- Joins a monitor arm's pole to its elbow. Datum: the pole's axis and the lower face of the hub round it.
- Pole bushes, 39 mm outside: one fills heights 0 to 14 mm, with a 47 mm flange below the hub; the other 24 to 44 mm.
- Elbow: parallel axis 175 mm away, top face at 83.5 mm. Bushes of 30 and 24 mm seat, each 6 mm long: the first flush with the top, the second ending 21.7 mm below it, where a circlip of the elbow's shaft must catch.
- Drag screws: M5 into the pole bore at 19 mm, M6 into the elbow bore 10.5 mm below its top.
- A cover, 43 mm wide near the pole and 40 mm at the elbow, closes the underside with two M3 screws; two 8 mm leads run inside.
- Load: 44 N m at the elbow in any direction, 2,800 N on each elbow bush.
- Indoors, visible; 50,000 a year.

With the elbow straight the 44 N m bends the link; with it bent sideways it twists the link. The leads need a channel that opens downward, and an open channel is weak in twist.

So it is an A380 die casting, 49.5 mm wide, with side walls of about 2.5 mm and a 3.5 mm roof that climbs at 12.5° to the elbow. Above the cover a zigzag of 2.4 mm ribs braces the walls against twist. It ends on the elbow's boss, which an 8 mm cross rib ties to both walls.

The boss is 35 mm across and 1.5 mm longer toward the pole, where the shaft's lower end bears when the elbow is straight. Its bore is 30 mm for 14 mm of depth and then 24 mm, so each bush has its own seat and the circlip has metal to catch on.

Both main bores are machined in one set-up, which keeps the axes parallel. The cover's screw posts stand 7 mm off centre and leave one wide duct for the leads.

The model, in FreeCAD:

```python
"""Link."""

import FreeCAD as App
import Part
from FreeCAD import Vector
from math import radians, tan

DRAFT = 1.5
POLE_D = 35
LINK_L = 175
LINK_RISE = 83.5
HUB_D, HUB_H, ELBOW_D, LINK_W = 51, 49, 49, 49.5
TOP_SLOPE, UNDER_SLOPE, UNDER_Z = 12.5, 18, -4  # top and underside; the underside's height at the pole
LINK_ROOM_W, LINK_ROOF, LINK_RIB = 44.6, 3.5, 2.4
POLE_BUSH = (POLE_D, 39, 16, 47, 2)  # bore, outside, length, flange, flange thickness
ELBOW_SLEEVE = (28, 30, 6)
ELBOW_BUSH = (22, 24, 6)
ELBOW_BOSS_D, ELBOW_BOSS_H, ELBOW_BOSS_BACK, ELBOW_RIB, ELBOW_STEP = 35, 21.7, 1.5, 8, 14  # the bore steps down between the bushes
BRAKE_D = 6
BRAKE_DEPTH = 10.5
DRAG_D = 5
DRAG_Z = 19
COVER_DEPTH = 15
POSTS, POST_Y, POST_FOOT, POST_TAP = (65, 130), -7, 6.5, (3, 8, 2.5, 10)  # off centre, to leave one wide duct


def slope(angle):
    return tan(radians(angle))


def prism(points, along):
    return Part.Face(Part.makePolygon([*points, points[0]])).extrude(along)


def across(*corners, half=60):
    """A side profile drawn out to both sides of the XZ plane; a third number rounds that corner."""
    part = prism([Vector(corner[0], -half, corner[1]) for corner in corners], Vector(0, 2 * half, 0))
    for x, z, radius in [corner for corner in corners if len(corner) == 3]:
        edge = min(part.Edges, key=lambda e: e.CenterOfMass.distanceToPoint(Vector(x, 0, z)))
        part = part.makeFillet(radius, [edge])
    return part


def above(z, angle):
    """All the space over a plane that climbs along X from height z at the pole."""
    start, end = -40, LINK_L + 40
    return across((start, z + start * slope(angle)), (end, z + end * slope(angle)), (end, 200), (start, 200))


def cone(r1, r2, height, at=(0, 0, 0), up=1):
    return Part.makeCone(r1, r2, height, Vector(*at), Vector(0, 0, up))


def block(start, end, z, width, height, taper):
    """A block along X from start to end, its two long sides drafted."""
    w1, w2 = width / 2, width / 2 - height * slope(taper)
    return prism(
        [Vector(start, -w1, z), Vector(start, w1, z), Vector(start, w2, z + height), Vector(start, -w2, z + height)],
        Vector(end - start, 0, 0),
    )


def slot(start, end, z, width, height, taper):
    """A drafted block with round ends, centred on start and end."""
    r1, r2 = width / 2, width / 2 - height * slope(taper)
    ends = []
    for x, turn in ((start, 90), (end, -90)):
        half_cone = Part.makeCone(r1, r2, height, Vector(x, 0, z), Vector(0, 0, 1), 180)
        ends.append(half_cone.rotated(Vector(x, 0, z), Vector(0, 0, 1), turn))
    return block(start, end, z, width, height, taper).multiFuse(ends).removeSplitter()


def rib(start, end, t, foot, extra=0):
    """A hanging rib from start to end, t thick at its foot, run on by extra at both ends."""
    root = t / 2 + (LINK_RISE - foot) * slope(DRAFT)
    along = (end - start).normalize()
    side = Vector(-along.y, along.x, 0)
    origin = start - along * extra
    profile = [(-t / 2, foot), (t / 2, foot), (root, LINK_RISE), (-root, LINK_RISE)]
    return prism(
        [origin + side * y + Vector(0, 0, z) for y, z in profile],
        along * ((end - start).Length + 2 * extra),
    )


def under(x, lift=0):
    return x, UNDER_Z + x * slope(UNDER_SLOPE) + lift


def posts():
    return [(x, POST_Y, under(x, POST_FOOT)[1]) for x in POSTS]


def link_rim():
    """The link's lower rim, which sweeps up round the elbow."""
    return [(-30, 0), (-UNDER_Z / slope(UNDER_SLOPE), 0), (*under(LINK_L - 10), 25), (LINK_L + 9, LINK_RISE - 11.5, 14), (LINK_L + 30, LINK_RISE - 9.5)]


def link_ribs():
    """A zigzag above the cover's rim takes the twist when the elbow is bent. It ends on the elbow's boss, which a cross rib ties to both walls."""
    step, w = (POSTS[1] - POSTS[0]) / 2, LINK_ROOM_W / 2
    zigzag = [Vector(POSTS[0] + (n - 1) * step, -w * (-1) ** n, 0) for n in range(4)]
    zigzag.append(Vector(LINK_L - ELBOW_BOSS_D / 2, -2, 0))
    ribs = rib(
        Vector(LINK_L, -LINK_W / 2, 0),
        Vector(LINK_L, LINK_W / 2, 0),
        ELBOW_RIB,
        under(LINK_L - ELBOW_RIB, COVER_DEPTH)[1],
    )
    for start, end in zip(zigzag, zigzag[1:]):
        ribs = ribs.fuse(rib(start, end, LINK_RIB, under(start.x, COVER_DEPTH)[1], extra=2))
    return ribs.common(above(UNDER_Z + COVER_DEPTH + 0.5, UNDER_SLOPE))


def link_room():
    top = HUB_H - LINK_ROOF
    room = slot(0, LINK_L, -1, LINK_ROOM_W, LINK_RISE - 5, DRAFT).common(
        across((-30, -2), (LINK_L + 30, -2), (LINK_L + 30, top + (LINK_L + 30) * slope(TOP_SLOPE)), (-30, top - 30 * slope(TOP_SLOPE)))
    )
    # the long edges under the sloping roof
    room = room.makeFillet(3, [e for e in room.Edges if e.Length > 100 and e.CenterOfMass.z > 20])
    room = room.cut(cone(HUB_D / 2 - 0.7, HUB_D / 2 - 2.5, 70, at=(0, 0, 69), up=-1))
    room = room.common(across((14.5 - 2 * slope(DRAFT), -2), (LINK_L + 30, -2), (LINK_L + 30, 100), (14.5 + 100 * slope(DRAFT), 100)))
    ceiling = max(room.Faces, key=lambda f: f.CenterOfMass.z)
    room = room.makeFillet(0.8, ceiling.Edges)
    return room.cut(link_ribs())


def elbow_boss():
    """Thickest toward the pole, where the spigot's end bears; its front is cut back above the cover."""
    return slot(
        LINK_L - ELBOW_BOSS_BACK, LINK_L, LINK_RISE - ELBOW_BOSS_H, ELBOW_BOSS_D, ELBOW_BOSS_H - 5, -DRAFT
    ).common(above(UNDER_Z + 5.2, UNDER_SLOPE))


def link_casting():
    link = block(0, LINK_L, 0, LINK_W, 2 * HUB_H, DRAFT).cut(above(HUB_H, TOP_SLOPE))
    link = link.makeFillet(6, [e for e in link.Edges if e.Length > 100 and e.CenterOfMass.z > 20])
    link = link.fuse(cone(HUB_D / 2, HUB_D / 2 - 60 * slope(1), 60))
    link = link.fuse(cone(ELBOW_D / 2, ELBOW_D / 2 + 45 * slope(DRAFT), 45, at=(LINK_L, 0, LINK_RISE + 1), up=-1))
    knee = (LINK_RISE - HUB_H) / slope(TOP_SLOPE)
    link = link.common(across(*link_rim(), (LINK_L + 30, LINK_RISE), (knee, LINK_RISE), (-30, HUB_H - 30 * slope(TOP_SLOPE))))
    link = link.removeSplitter()
    link = link.cut(link_room())
    link = link.fuse(cone(HUB_D / 2 - 2.6, HUB_D / 2 - 2.9, 10, at=(0, 0, 10), up=-1))
    link = link.fuse(elbow_boss())
    for at, up, d, t in (((0, 0, 0), 1, POLE_BUSH[1], POLE_BUSH[4]), ((LINK_L, 0, LINK_RISE), -1, ELBOW_SLEEVE[1], 0.5)):  # lead-ins for the bushes
        link = link.cut(cone(d / 2 + t, d / 2 - 1, t + 1, at, up))
    for x, y, foot in posts():  # bosses for the cover
        link = link.fuse(cone(3.5, 4.4, HUB_H + x * slope(TOP_SLOPE) - 2 - foot, at=(x, y, foot)))
    return link.removeSplitter()


link = link_casting()
link = link.cut(Part.makeCylinder(POLE_BUSH[1] / 2, 2 * HUB_H, Vector(0, 0, -1)))
for d, depth in ((ELBOW_BUSH[1], LINK_RISE), (ELBOW_SLEEVE[1], ELBOW_STEP)):
    link = link.cut(Part.makeCylinder(d / 2, depth, Vector(LINK_L, 0, LINK_RISE - depth)))
for post in posts():
    for d, depth in (POST_TAP[:2], POST_TAP[2:]):
        link = link.cut(Part.makeCylinder(d / 2, depth, Vector(*post)))
for (x, z), d in (((0, DRAG_Z), DRAG_D), ((LINK_L, LINK_RISE - BRAKE_DEPTH), BRAKE_D)):
    link = link.cut(Part.makeCylinder(d / 2, HUB_D, Vector(x, 0, z), Vector(0, 1, 0)))

result = link.removeSplitter()
Part.show(result)
```
